- Frames the two push buttons and the lamp on top of a robot vacuum.
- Datum: the flat deck it lies on, and the midpoint between the buttons.
- The deck has two round collars, 25 apart, 18.8 across at the foot and 1 high, with sides leaning in 10°.
- Buttons: 16 across, 25 apart, tops 3.1 above the deck, travel 0.25.
- Lamp: a clear rod 2.94 across, 5 behind the buttons' line, top 2.7 above the deck. Its 3.3 shoulder must be held down at deck level.
- All round lies a glossy black panel, 2.5 thick, with a round-ended opening of 51.3 × 26.3.
- The deck has a recess 5 across and 0.6 deep, 6 ahead of the middle.
- Furniture may brush over it, and should not press the buttons.
- Indoor use, wiped with a damp cloth. 60,000 a year.

It has to match a gloss panel, so I mould it in polycarbonate in a polished tool. The gate goes on the underside, where the deck's recess clears its mark.

The outline is 51 × 26, which leaves 0.15 all round in the opening. Two seats, 18.9 across and 1.2 deep with the same 10° lean, drop over the collars. They place the piece while its flat underside is bonded.

The button holes are 16.4, so 0.2 clear all round. The lamp hole is 3, and the rod's shoulder stops under it.

The top stands 3.3 above the deck, 0.2 higher than the buttons, so a flat sofa frame slides over the rim and leaves them alone. Inside the rim the field is sunk 0.6 with 45° sides, which puts it level with the lamp and lets the buttons stand 0.4 proud for the finger. The outer top edge is rounded 1.2.

CAD program (CadQuery, mm):

```python
"""Island. z counts from the floor, so the deck it lies on is at z = 77.5; x = y = 0 is the midpoint between the buttons, and y points ahead."""

import cadquery as cq

DRAFT = 0.6
RUN = 0.2
DOWEL_PLAY = 0.1
DECK_TOP = 77.5
PANEL_TOP = 80
ISLAND, ISLAND_L, ISLAND_W, ISLAND_TOP, ISLAND_RIM = (0, 90), 51, 26, 80.8, 2.2
ISLAND_SPIGOT_D, ISLAND_SPIGOT_H = 18.8, 1  # collars round the deck's button holes, which locate the island
BUTTON_D = 16
BUTTON_PITCH = 25
BUTTONS = [(-BUTTON_PITCH / 2, ISLAND[1]), (BUTTON_PITCH / 2, ISLAND[1])]
LAMP, LAMP_D = (0, ISLAND[1] - 5), 3

deck = cq.Workplane("XY", origin=(0, 0, DECK_TOP))
top = cq.Workplane("XY", origin=(0, 0, ISLAND_TOP))

holes = [(x, 0) for x, _ in BUTTONS]
island = (
    deck.slot2D(ISLAND_L, ISLAND_W)
    .extrude(ISLAND_TOP - DECK_TOP, taper=DRAFT)
    .faces(">Z")
    .edges()
    .fillet(1.2)
)

# sunk field inside the raised rim
island = (
    island.copyWorkplane(top)
    .slot2D(ISLAND_L - 2 * ISLAND_RIM, ISLAND_W - 2 * ISLAND_RIM)
    .cutBlind(PANEL_TOP + 0.2 - ISLAND_TOP, taper=45)
)

island = (
    island.copyWorkplane(deck)
    .pushPoints(holes)
    .circle((ISLAND_SPIGOT_D + DOWEL_PLAY) / 2)
    .cutBlind(ISLAND_SPIGOT_H + RUN, taper=10)
)

island = (
    island.copyWorkplane(deck)
    .pushPoints(holes)
    .circle(BUTTON_D / 2 + RUN)
    .pushPoints([(0, LAMP[1] - ISLAND[1])])
    .circle(LAMP_D / 2)
    .cutBlind(ISLAND_TOP - DECK_TOP)
)

result = island
```
